Design the plate that joins a robot's table to its guides and belt. Datum: middle of the plate, heights from the rail seat; x along the travel.

- Four guide blocks, tops at 24 mm: M4 threads at x ±26, y ±17 and ±43.
- Belt jaw, top at 24: M3 threads at x ±11, y 4.2.
- Table legs: undersides at 33, 160 mm long, y ±73.5 to ±85. Screws M4 from above at (±37.5, ±79); 4 mm dowels at (0, ±79).
- A fixed cover passes between plate and table: underside at 42, with 2 mm skirts along its edges, at y ±72, that reach down to 35.
- Buffers: faces 482 mm apart, at y ±7, height 28.5. Travel between them: 402 mm.
- The end blocks behind the buffers reach y ±65.
- Home-switch vane on the front end, toward −x: two M3 screws at y 36.5 and 43.5, height 28.5.
- Load: 150 N on the table, even on one side; 2 kN when the buffers are struck.
- 400 a year.

Between the buffers only 482 − 402 = 80 mm is left for the plate, yet the table's legs are 160 mm long. Hence an H: a middle 80 mm long that meets the buffers, and two ears, 11.5 mm wide and 160 mm long, that pass outside the end blocks.

Blocks at 24 and legs at 33 make it 9 mm thick. With 150 N on one ear, 36 mm out from the nearest block screws, it bends by 150 × 36³ / (3 × 69,000 × 4,860) = 0.007 mm.

I mill it from 6061-T6. Outline and all upright holes come from one set-up, so dowels and block screws agree; the seat for the blocks follows. The inner corners have a 9 mm radius, which a stout cutter leaves. Block and jaw screws are sunk, which keeps them short; heads left standing would reach 37 and still pass 5 mm under the cover. The table's screws find threads in the ears, and its dowels are pressed in beside them. The plate is anodised.

CAD program (CadQuery, mm):

```python
"""X carriage."""

import cadquery as cq

PITCH = {3: 0.5, 4: 0.7, 5: 0.8, 6: 1.0, 8: 1.25}
CLEAR = {3: 3.4, 4: 4.5, 5: 5.5, 6: 6.6, 8: 9}
SINK = {3: (6.5, 3.5), 4: (8, 4.5), 5: (10, 5.5), 8: (14, 8.5)}
DOWEL = 4


def both(half, middle=0):
    return middle - half, middle + half


def grid(across, along):
    return [(a, b) for a in across for b in along]


def square(side, a=0, b=0, other=None):
    return grid((a - side / 2, a + side / 2), (b - (other or side) / 2, b + (other or side) / 2))


def moved(spots, a, b):
    return [(p + a, q + b) for p, q in spots]


RAIL_GAUGE = 60
BLOCK_H, BLOCK_HOLES, BLOCKS = 24, grid((0,), (-13, 13)), square(52, other=RAIL_GAUGE)
BLOCK_SPOTS = [spot for a, b in BLOCKS for spot in moved(BLOCK_HOLES, a, b)]
CARRIAGE_HALF, CARRIAGE_T = 40, 9
CARRIAGE_TOP, CARRIAGE_MID = BLOCK_H + CARRIAGE_T, BLOCK_H + CARRIAGE_T / 2
PULLEY_R = 8.2
ANCHOR_T = 8
ANCHOR_SPOTS = grid((-11, 11), (PULLEY_R - ANCHOR_T / 2,))
SWITCH_AT = 26
VANE_HOLES = grid((-17.5, -10.5), (0,))
TABLE_L = 160
TABLE_W = 170
TABLE_LEG = 11.5
TABLE_EDGE, FIXTURE_PITCH = 79, (37.5, 40)
TABLE_SPOTS, TABLE_DOWELS = square(2 * FIXTURE_PITCH[0], other=2 * TABLE_EDGE), grid((0,), (-TABLE_EDGE, TABLE_EDGE))
VANE_ON_CARRIAGE = cq.Plane(origin=(-CARRIAGE_HALF, SWITCH_AT, CARRIAGE_MID), xDir=(0, -1, 0), normal=(-1, 0, 0))


def tap(body, spots, m, depth):
    """A blind thread, with the tap drill three pitches deeper."""
    return (
        body.pushPoints(spots).hole(m, depth)
        .pushPoints(spots).hole(round(m - PITCH[m], 1), depth + 3 * PITCH[m])
    )


def counterbore(body, spots, m):
    return body.pushPoints(spots).cboreHole(CLEAR[m], *SINK[m])


ear = TABLE_W / 2 - TABLE_LEG
sides = (
    cq.Workplane("XY", origin=(0, 0, BLOCK_H))
    .pushPoints(grid(both(CARRIAGE_HALF + TABLE_L / 2), (0,)))
    .rect(TABLE_L, 2 * ear)
    .extrude(CARRIAGE_T)
    .edges("|Z")
    .fillet(9)
)
carriage = (
    cq.Workplane("XY", origin=(0, 0, BLOCK_H))
    .rect(TABLE_L, TABLE_W)
    .extrude(CARRIAGE_T)
    .edges("|Z")
    .fillet(1)
    .cut(sides)
)

carriage = carriage.copyWorkplane(cq.Workplane("XY", origin=(0, 0, CARRIAGE_TOP)))
carriage = counterbore(carriage, BLOCK_SPOTS, 4)
carriage = counterbore(carriage, ANCHOR_SPOTS, 3)
carriage = carriage.pushPoints(TABLE_SPOTS).hole(4)
carriage = carriage.pushPoints(TABLE_DOWELS).hole(DOWEL)
carriage = tap(carriage.copyWorkplane(cq.Workplane(VANE_ON_CARRIAGE)), VANE_HOLES, 3, 6)

result = carriage
```
